- Closes an opening in the side of a coffee kiosk's cabinet, flush with the skin. It is opened by hand for service and swings out 90°.
- Datum: lower front corner of the opening, in the skin's outer face; u to the rear, v up, w inward. The opening is 450 × 535.4.
- Pivots: two fixed shoulder screws, 8 mm, on the line u 436, w 14. One rises 10 mm from the cabinet floor at v 0 and carries a 1.6 mm washer; the other hangs 10 mm down from v 535.4.
- Shut, it meets a plate 4.8 mm high on the floor, whose edge is at w 26, u 40 to 90.
- Latch: barrel M22 × 1.5 with flats 19 apart, at u 65, v 257.4.
- A safety magnet, 24 high × 14, is glued inside at u 11, v 417.4. An earth wire with an M5 eye must reach it.
- Indoors, wiped daily. 60 wanted a year.

Laser-cut and folded DC01 of 1.9 mm, powder coated, gives a flat face and its own hinge lugs in one piece. Top and bottom are folded in by 26 mm. The flanges stiffen the sheet and carry the pivot holes, and the lower one closes on the stop plate.

The face is 444 × 530.8: gaps of 3 mm at both sides and the top, and 1.6 mm at the bottom, where the washer carries the weight.

The pivot line is 14 mm behind the face and 14 mm from the opening's edge. At 90° the face therefore lies against that edge, which stops the door without another part. The pivot holes are 8.3 mm for 8 mm shoulders.

The latch hole is a double D, 22.3 across and 19.3 over the flats, so a locked latch can't be turned bodily. The earth stud is pressed into the top flange, out of sight.

CAD program (OpenSCAD, mm):

```openscad
/*
Door, drawn in its place on the cabinet: the origin is on the ground under the cabinet's middle.

The brief's datum lies at x 765, y 40, z 102.57; u runs along +y, v along +z and w along -x.
*/

$fn = 96;

SKIN = 1.9;
SHEET = 3.04;
PAD = 9.53;
BRAKE_R = 3; // inside radius of every bend on the press brake
THRUST_T = 1.6;
WIDTH = 1600;
COUNTER_Z = 825;
RECESS = 35;
BODY_X = WIDTH / 2 - RECESS;
CASTOR_H = 90;
PAN_Z = CASTOR_H + PAD;
FLOOR_Z = PAN_Z + SHEET;
DOOR_Y = [40, 490];
DOOR_Z = [FLOOR_Z + THRUST_T, 635];
DOOR_GAP = 3;
DOOR_FLANGE = 26;
PIVOT = [BODY_X - 14, DOOR_Y[1] - 14];
LATCH_AT = [105, 360];
LATCH_BARREL = 22;
LATCH_FLATS = 19;
LATCH_PLAY = 0.3;
DOOR_EARTH = [PIVOT[0], PIVOT[1] - 60];
eps = 1;

// A hole between two levels.
module hole(at, d, z0, z1) {
    translate([at[0], at[1], z0])
        cylinder(d = d, h = z1 - z0);
}

// The door's section from x0 to its face, set in by inset, with its two front corners rounded.
module outline(x0, inset, r) {
    hull() {
        translate([x0, DOOR_Z[0] + inset])
            square([eps, DOOR_Z[1] - DOOR_Z[0] - 2 * inset]);
        for (z = [DOOR_Z[0] + inset + r, DOOR_Z[1] - inset - r])
            translate([BODY_X - inset - r, z])
                circle(r);
    }
}

// A sheet with a flange folded back along its bottom and top.
module folded() {
    translate([0, DOOR_Y[1] - DOOR_GAP, 0])
        rotate([90, 0, 0])
            linear_extrude(DOOR_Y[1] - DOOR_Y[0] - 2 * DOOR_GAP)
                difference() {
                    outline(BODY_X - DOOR_FLANGE, 0, BRAKE_R + SKIN);
                    outline(BODY_X - DOOR_FLANGE - eps, SKIN, BRAKE_R);
                }
}

// A latch's barrel, or with play its hole.
module double_d(at = [0, 0], play = 0) {
    translate(at)
        intersection() {
            circle(d = LATCH_BARREL + play);
            square([LATCH_FLATS + play, 2 * LATCH_BARREL], center = true);
        }
}

difference() {
    folded();
    hole(PIVOT, 8.3, 0, COUNTER_Z);
    hole(DOOR_EARTH, 5, LATCH_AT[1], COUNTER_Z);
    rotate([90, 0, 90])
        linear_extrude(WIDTH)
            double_d(LATCH_AT, LATCH_PLAY);
}
```
